- Feeds 6 bar air from one inlet to two grippers and a blow-off nozzle, inside a light shell.
- Datum: middle of the shell's top; x across, y to the back, depth downward.
- The shell offers two inner seats at 45°, 9 mm behind faces centred at x ±33.65, depth 48.64. Along each slope from its centre, at y 0: air outlets of 2.5 mm at ±12.5, M3 pull-in screws at ±19.5.
- Shell bottom at depth 72.3, with a 19.8 × 31.7 mm window centred at y 1.25, to be sealed against water. Above depth 65.3 the window flares toward the inside at 14° a side, to lead a seal in.
- Valves: four M10 × 1 cartridges (3/2) and one M14 × 1 (2/2), 29 mm deep, all serviced from the back. From the thread inward, the 3/2 type has exhaust, outlet, supply, each behind an O-ring.
- Connections: G1/8 inlet at the back, depth 22.3; G1/4 blow-off, 19 mm sealing face, and G1/8 silencer, both downward; circuit board on four M3 spacers in front.
- 400 a year.

Five valves must share one supply in a block that the shell can pull tight. I mill it from 6061-T6 as a vee with two wings, so the screws press both port faces onto their seats together.

All valves lie parallel along y. Their supply ports are then at one depth and the tool valves' exhausts at another, so two slanted 5 mm drillings supply the tool valves and two of 4.2 mm exhaust them. Set screws close the mouths. Each tool valve lies under its own outlet, which makes the outlet a short 2.5 mm hole.

The small cavities step down from 8.5 to 8 to 7.5 mm, with a 30° cone before each bore. An O-ring therefore passes thread and ports untouched and is squeezed only at its own place.

The foot is 19.6 mm wide, which leaves the 19 mm sealing face round the G1/4 port. It stands 2 mm out of the shell and carries a groove for a 1 mm ring.

CAD program (CadQuery, mm):

```python
"""Manifold. Holds the five cartridge valves; its foot stands out of the bottom flat, with the G1/4 blow-off port and the silencer.
The origin is the middle of the shell's top and z points up, so that depths are negative."""

from math import cos, radians, sin, sqrt, tan
import cadquery as cq

M3 = (3, 0.5)
M5 = (5, 0.8)
M6 = (6, 1)
M10_FINE = (10, 1)
M14_FINE = (14, 1)
G1_8, G1_4 = (9.728, 0.907), (13.157, 1.337)  # ISO 228
GROOVE = {1: (1.35, 0.8), 1.5: (2, 1.2), 2: (2.65, 1.75)}  # O-ring cord: groove width, gland depth
RING_LEAD, RING_CONE = 0.35, 30  # the mouth of the inlet's ring seat is this much wider a side; cones of this angle a side lead the rings in, there and in the valve cavities
RING_RAMP = RING_LEAD / tan(radians(RING_CONE))
AIR_D, PORT_RING, PORT_SEAT_D = 2.5, (3.5, 1.5), 6.3  # tool passages and their face seals, which their seats grip by 0.2
FACE_X, FACE_Z, FACE_ANGLE = 33.65, 48.64, 45
FLAT = 20
HEIGHT = FACE_X + FACE_Z - FLAT / 2
SEAT = 9
OUTLETS = [(-12.5, 0), (12.5, 0)]  # A opens, B closes
FLUSH_SCREWS = [(-19.5, 0), (19.5, 0)]
FRONT, BACK = -14.5, 17  # the manifold's ends along y
WING_END, WING_TOP, WING_BEVEL, TOWER_X, TOWER_TOP, NOTCH_R = 22.5, 26.5, 3, 7.5, 15.3, 3.3
VALVE_ALONG, VALVE_UNDER, VALVE_DEEP, VALVE_TAP = 10, 19, 29, 4
BLOW_AT, INLET_AT = (0, -37), (0, -22.3)
SUPPLY_Y, EXHAUST_Y, BLOW_Y, GALLERY_D, EXHAUST_D, BLOW_D, INLET_DROP = -8, 6.5, -1, 5, 4.2, 4, 1.5
CAVITIES = {M10_FINE: [(8.5, 5.6, 7.2), (8, 12.8, 14.5), (7.5, 18.6, 20.7)], M14_FINE: [(12.5, 5.6, 9), (12, 20.1, 21.5)]}
PLUG_TAP = 7.6
HOLLOW_R, HOLLOW_UNDER = 8.7, 5.6  # the port faces are hollowed between the outlets
SPACER_ALONG = 18.5
SPACER_UNDER = 13
SPACER_TAP = 5.8
FLUSH_TAP = 6.1
FOOT_W, FOOT_R, FOOT_BEVEL, FOOT_PROUD, FOOT_PLAY = 19.6, 5, 0.3, 2, 0.1  # leaves the 19 mm sealing face of ISO 16030 round the G1/4 port
FLARE_LOW = 65.3
FOOT_SEAL = FLARE_LOW + 1.5  # the ring comes down the flare from inside and seats just past its end
BLOW_PORT_Y = -4.6
BLOW_TAP = 11
SILENCER_Y = 10
SILENCER_TAP = 7.5
SILENCER_DEEP = 20.5
STEM_THREAD = 7
THREAD_SEAL_SEAT = (10.8, 2)
INLET_TAP = STEM_THREAD + 1.5


def tool_face(side):
    """Tool face 1 (side -1) or 2 (side 1) in the shell's coordinates; z points to the gripper."""
    return cq.Location((side * FACE_X, 0, -FACE_Z), (0, 1, 0), side * (180 - FACE_ANGLE))


def slope(along, under, side=1):
    """(x, z) of the place that lies so far up a tool face from its centre, and so far under it."""
    c, s = cos(radians(FACE_ANGLE)), sin(radians(FACE_ANGLE))
    return side * (FACE_X + along * c - under * s), -FACE_Z + along * s + under * c


def facing(at, normal, x_dir):
    return cq.Location(cq.Plane(at, x_dir, normal))


def level(z, way=1):
    """A face at height z that looks up (1) or down (-1)."""
    return lambda x, y: facing((x, y, z), (0, 0, way), (1, 0, 0))


def end(y, way):
    """A face at y that looks to the back (1) or the front (-1); places on it are (x, z)."""
    return lambda x, z: facing((x, y, z), (0, way, 0), (1, 0, 0))


def on_face(side, under=0):
    return lambda x, y: tool_face(side) * cq.Location((x, y, -under))


def places(face, points):
    return [face(*p) for p in points]


def spun(profile):
    """A solid of revolution about z from (radius, z) corners."""
    return cq.Workplane("XZ").polyline(profile).close().revolve(360, (0, 0, 0), (0, 1, 0)).val()


def core(thread):
    return round(thread[0] - thread[1], 2 if thread[0] < 3 else 1)


def drill_depth(thread, depth):
    return depth + 1.5 * thread[1] + 0.05


def tools_at(spots, profile):
    tool = spun(profile)
    return cq.Workplane("XY").newObject([tool.moved(spot) for spot in spots])


def drilled(spots, d, depth, flat=False):
    return tools_at(spots, [(0, 0), (0, -depth - (0 if flat else d / 2 * tan(radians(20)))), (d / 2, -depth), (d / 2, 0)])


def tapped(spots, thread, depth, flat=False):
    r, deep = core(thread) / 2, drill_depth(thread, depth)
    return tools_at(spots, [(0, 0), (0, -deep - (0 if flat else r * tan(radians(20)))), (r, -deep), (r, -depth), (thread[0] / 2, -depth), (thread[0] / 2, 0)])


def port_seats(spots):
    return drilled(spots, PORT_SEAT_D, GROOVE[PORT_RING[1]][1], flat=True)


def thread_seal_seat(spot):
    """The seat for the ring in a G1/8 thread's relief, with its lead-in."""
    r, depth = THREAD_SEAL_SEAT[0] / 2, THREAD_SEAL_SEAT[1]
    return tools_at([spot], [(0, 0), (0, -depth), (r, -depth), (r, -RING_RAMP), (r + RING_LEAD, 0)])


def foot_slab(z, height, grow=0.0):
    return (
        cq.Workplane("XY", origin=(0, (FRONT + BACK) / 2, z))
        .rect(FOOT_W + 2 * grow, BACK - FRONT + 2 * grow)
        .extrude(height)
        .edges("|Z")
        .fillet(FOOT_R + grow)
    )


def tool_faces(points, under=0):
    return [spot for side in (-1, 1) for spot in places(on_face(side, under), points)]


VALVES = [slope(-side * way * VALVE_ALONG, VALVE_UNDER, side) for side in (-1, 1) for way in (-1, 1)]
SPACERS = [slope(way * SPACER_ALONG, SPACER_UNDER, side) for side in (-1, 1) for way in (-1, 1)]
JUNCTION = FACE_X + FACE_Z - VALVE_UNDER * sqrt(2)  # depth at which the slanted galleries meet
GALLERY_L = slope(WING_END, VALVE_UNDER)[0] * sqrt(2) - GALLERY_D / 2
FOOT_TOP, FOOT_END = FACE_X + FACE_Z - SEAT * sqrt(2) - FOOT_W / 2, HEIGHT + FOOT_PROUD
MAIN_MOUTH = level(-TOWER_TOP)(0, SUPPLY_Y)


def gallery_mouths(y):
    """On the ends of the left and the right wing."""
    return [facing((x, y, z), (side, 0, 1), (0, 1, 0)) for side in (-1, 1) for x, z in [slope(WING_END, VALVE_UNDER, side)]]


def valve_cavities(spots, thread):
    r = core(thread) / 2
    wall = [(thread[0] / 2, 0), (thread[0] / 2, -VALVE_TAP), (r, -VALVE_TAP)]
    for d, depth, _ in CAVITIES[thread]:
        wall += [(r, -depth), (d / 2, -depth - (r - d / 2) / tan(radians(RING_CONE)))]
        r = d / 2
    return tools_at(spots, [(0, 0), *wall, (r, -VALVE_DEEP), (r - 0.1, -VALVE_DEEP), (r - 0.1, -VALVE_DEEP - 0.5), (0, -VALVE_DEEP - 0.5)])


wing = [(FOOT_W / 2, -FOOT_TOP), slope(WING_END, SEAT), slope(WING_END, WING_TOP - WING_BEVEL), slope(WING_END - WING_BEVEL, WING_TOP)]
tower = [(TOWER_X, TOWER_X + WING_TOP * sqrt(2) - FACE_X - FACE_Z), (TOWER_X, -TOWER_TOP)]
half = [*wing, *tower]
width, gland = GROOVE[1]
back, foot = end(BACK, 1), level(-FOOT_END, -1)

manifold = (
    cq.Workplane("XZ", origin=(0, BACK, 0))
    .polyline([*half, *[(-x, z) for x, z in reversed(half)]])
    .close()
    .extrude(BACK - FRONT)
    .edges("|Y")
    .filter(lambda e: abs(e.Center().x) < TOWER_X + 0.1)
    .fillet(NOTCH_R)
)
hollows = (
    cq.Workplane("XZ", origin=(0, BACK, 0))
    .pushPoints([slope(0, HOLLOW_UNDER, side) for side in (-1, 1)])
    .circle(HOLLOW_R)
    .extrude(BACK - FRONT)
)
ring_groove = foot_slab(-FOOT_SEAL - width / 2, width, 1).cut(foot_slab(-FOOT_SEAL - width / 2, width, FOOT_PLAY - gland))
manifold = (
    manifold.cut(hollows)
    .union(foot_slab(-FOOT_END, FOOT_END - FOOT_TOP).faces("<Z").edges().chamfer(FOOT_BEVEL))
    .cut(ring_groove)
    .cut(valve_cavities(places(back, VALVES), M10_FINE))
    .cut(valve_cavities([back(*BLOW_AT)], M14_FINE))
    .cut(tapped([back(*INLET_AT)], G1_8, INLET_TAP, flat=True))
    .cut(thread_seal_seat(back(*INLET_AT)))
    .cut(drilled([back(0, INLET_AT[1] - INLET_DROP)], GALLERY_D, BACK - SUPPLY_Y + 1))
    .cut(drilled([MAIN_MOUTH], GALLERY_D, JUNCTION - TOWER_TOP))
    .cut(drilled(gallery_mouths(SUPPLY_Y), GALLERY_D, GALLERY_L))
    .cut(drilled([MAIN_MOUTH, *gallery_mouths(SUPPLY_Y)], M6[0], PLUG_TAP, flat=True))
    .cut(drilled(gallery_mouths(EXHAUST_Y), EXHAUST_D, GALLERY_L))
    .cut(drilled(gallery_mouths(EXHAUST_Y), M5[0], PLUG_TAP, flat=True))
    .cut(drilled(tool_faces(OUTLETS, SEAT), AIR_D, VALVE_UNDER - SEAT - 1.5))
    .cut(port_seats(tool_faces(OUTLETS, SEAT)))
    .cut(tapped(tool_faces(FLUSH_SCREWS, SEAT), M3, FLUSH_TAP))
    .cut(tapped([foot(0, BLOW_PORT_Y)], G1_4, BLOW_TAP, flat=True))
    .cut(drilled([foot(0, BLOW_Y)], BLOW_D, FOOT_END + BLOW_AT[1] - 3))
    .cut(tapped([foot(0, SILENCER_Y)], G1_8, SILENCER_TAP, flat=True))
    .cut(drilled([foot(0, SILENCER_Y)], core(G1_8), SILENCER_DEEP, flat=True))
    .cut(tapped(places(end(FRONT, -1), SPACERS), M3, SPACER_TAP))
)

result = manifold
```
